A vacuum nozzle floats on its own guide block, well above it and behind. Link the two. Datum: the bit's axis at the nozzle's shoulder, z up, y rearward.

- **Nozzle:** comes from below with a 10.98 mm pilot. Its M10 x 1 thread starts at z 10.5 and takes a locknut, 16 across flats.
- **Guide block:** face at y 32, 20 wide, centred at z 110.5. M3 threads 3 mm deep at x ±7.5, z 102.5 and 118.5.
- **Spring lug:** sits on top at z 131, with M3 screws at x ±8, y 28.
- **Room for the upright part:** x ±13 between the driver's legs, and y no less than 23, where the head cover begins.

The spring presses the nozzle down with up to 6 N. A bit runs through the nozzle's bush with 0.07 mm of play, so the nozzle must stay in line. Clumsy set-ups will knock it sideways. Yearly need: 300.

Alignment decides this part, since the load is tiny. An L milled from one 6061 block avoids a joint between foot and arm that a knock could shift.

The arm is 24 mm wide and 8 mm thick, from y = 24 to 32, which leaves 1 mm to the driver's legs and to the cover. With 6 N acting 28 mm ahead of it, the arm carries about 170 N mm. Over 92 mm of free length the foot moves about 0.01 mm, well inside the bush's 0.07 mm.

The foot is 11 mm thick, so the locknut clamps it just above the start of the thread. Its 11 mm bore centres the nozzle. Radii of 8 and 12 mm carry the foot into the arm.

A 2 mm lip behind the arm lies against the guide block's edge and sets the arm upright. The M3 heads are sunk 2.7 mm to stay clear of the cover. A hard sideways crash can still dent the guide block.

CAD program (FreeCAD, mm):

```python
"""Nozzle holder. Origin on the bit's axis, z = 0 under its foot."""

import FreeCAD as App
import Part
from FreeCAD import Vector

PITCH = {3: 0.5, 4: 0.7, 5: 0.8, 6: 1.0, 8: 1.25}  # ISO coarse threads
CLEAR = {3: 3.4, 4: 4.5, 5: 5.5, 6: 6.6, 8: 9.0}
SINK = {3: 6.0, 4: 7.5, 5: 9.0}  # counterbores; the M3 screws here have button heads
LEAD_IN = 0.5


def grid(xs, ys):
    return [(x, y) for x in xs for y in ys]


def pair(v, middle=0):
    return (middle - v, middle + v)


MGN9 = dict(w=9, h=6.5, pitch=20, under=3, block=(40, 20, 10), gap=2, holes=grid(pair(8), pair(7.5)), thread=3)  # the long block, H
LIP_W, LIP_H = 2, 2  # a milled lip lies against the datum edge of each guide block
SLIDE_Y = 388
FLOAT_BLOCKS = (501.5, 561.5)
FLOAT_Y, ARM_T, ARM_SINK = SLIDE_Y - MGN9["block"][2], 8, 2.7
BIT_Y = 346
HOLDER_Z = (391, 522)
HOLDER_HALF = 12
HOLDER_T = 11
LUG_SCREWS = pair(8)
NOZZLE_PILOT = 11
UP = Vector(0, 0, 1)
DOWN = Vector(0, 0, -1)
REAR = Vector(0, 1, 0)


def along_x(corners, x0, x1):
    """Extrudes a polygon in (y, z); a corner's third number is its radius."""
    points = [Vector(x0, c[0], c[1]) for c in corners]
    solid = Part.Face(Part.makePolygon(points + points[:1])).extrude(Vector(x1 - x0, 0, 0))
    for y, z, *radius in corners:
        if radius:
            middle = Vector((x0 + x1) / 2, y, z)
            edges = [e for e in solid.Edges if e.CenterOfMass.distanceToPoint(middle) < 1e-4]
            solid = solid.makeFillet(radius[0], edges)
    return solid


def at_y(points, y):
    return [Vector(x, y, z) for x, z in points]


def drill(points, way, d, depth):
    return [Part.makeCylinder(d / 2, depth, p, way) for p in points]


def countersink(points, way, d, outer):
    return [Part.makeCone(outer / 2, d / 2, (outer - d) / 2, p, way) for p in points]


def bore(points, way, d, depth):
    """A fitted hole with its lead-in."""
    return drill(points, way, d, depth) + countersink(points, way, d, d + 2 * LEAD_IN)


def tap(points, way, size, depth):
    """A blind thread, drilled three pitches deeper."""
    return drill(points, way, size, depth) + drill(points, way, size - PITCH[size], depth + 3 * PITCH[size])


def counterbore(points, way, size, depth, sink):
    return drill(points, way, CLEAR[size], depth) + drill(points, way, SINK[size], sink)


ORIGIN = [Vector(0, 0, 0)]


def float_screws(k):
    return [(x, FLOAT_BLOCKS[k] + dz) for dz, x in MGN9["holes"]]


ARM_Y = FLOAT_Y - BIT_Y

h, inner = HOLDER_Z[1] - HOLDER_Z[0], ARM_Y - ARM_T
part = along_x([(-11, 0, 1), (ARM_Y, 0, 12), (ARM_Y, h), (inner, h), (inner, HOLDER_T, 8), (-11, HOLDER_T, 1)], -HOLDER_HALF, HOLDER_HALF)
lip = along_x([(ARM_Y, h - 40), (ARM_Y + LIP_H, h - 30), (ARM_Y + LIP_H, h), (ARM_Y, h)], -HOLDER_HALF, LIP_W - HOLDER_HALF)
part = part.fuse(lip).removeSplitter()

holes = bore(ORIGIN, UP, NOZZLE_PILOT, HOLDER_T)
holes += counterbore(at_y([(x, z - HOLDER_Z[0]) for x, z in float_screws(0)], inner), REAR, 3, ARM_T, ARM_SINK)
holes += tap([Vector(x, ARM_Y - ARM_T / 2, h) for x in LUG_SCREWS], DOWN, 3, 6)
for hole in holes:
    part = part.cut(hole)

result = part.removeSplitter()
Part.show(result)
```
